We need the piece that takes the column's bolts under the base of a palletizing robot. The base is a 10 mm steel deck whose underside is 75 above the floor. Two upright steel bars, 70 deep, run front to back below it, with their inner faces 176 either side of the column's axis. Deck and bars are S235 and are coated as one frame.

Eight M12 bolts come down through the deck at (±125, ±80) and (±80, ±125) from that axis, and end 17.5 below the deck's underside. Nobody can reach underneath with a spanner once the base stands. A hard stop of the arm loads the column's foot with 1100 Nm, as bending or as twist. We build 100 a year. Our deburring drum takes parts up to 300 long.

The bolts must tighten from above, so this piece carries the threads itself. It is a flat plate of S235, 352 × 300 × 20, laser-cut, then drilled and tapped in a jig.

The 352 fills the space between the two bars, so the plate can be welded to both as well as to the deck. The column's moment then goes into the deep bars and not only into the 10 mm deck. The 300 leaves 25 mm from the outer bolts to the edge, about two diameters.

With 20 mm of thickness, all 17.5 mm of bolt end is in thread, about one and a half diameters. Bending straight toward a bolt is worst, as it lies 148 from the axis: 1 100 000 × 148 / 88 100 = 1.8 kN, which is little for an M12. The threads go right through, so taps and chips pass. The plate is too long for the drum, and its edges are brushed.

The model, in FreeCAD:

```python
"""Column pad."""

import FreeCAD as App
import Part
from FreeCAD import Vector

NOSE_HALF = 182
KEEL_T = 6
PAD = (2 * (NOSE_HALF - KEEL_T), 300, 20)
SOLE_BOLT = (125, 80)


def corners(x, y):
    return [(x, y), (-x, y), (-x, -y), (x, -y)]


def sole_bolts():
    return corners(*SOLE_BOLT) + corners(*SOLE_BOLT[::-1])


def pad_holes():
    return [Part.makeCylinder(12 / 2, PAD[2], Vector(x, y, -PAD[2])) for x, y in sole_bolts()]


def make_column_pad():
    pad = Part.makeBox(*PAD, Vector(-PAD[0] / 2, -PAD[1] / 2, -PAD[2]))
    return pad.cut(pad_holes())


result = make_column_pad()
Part.show(result)
```
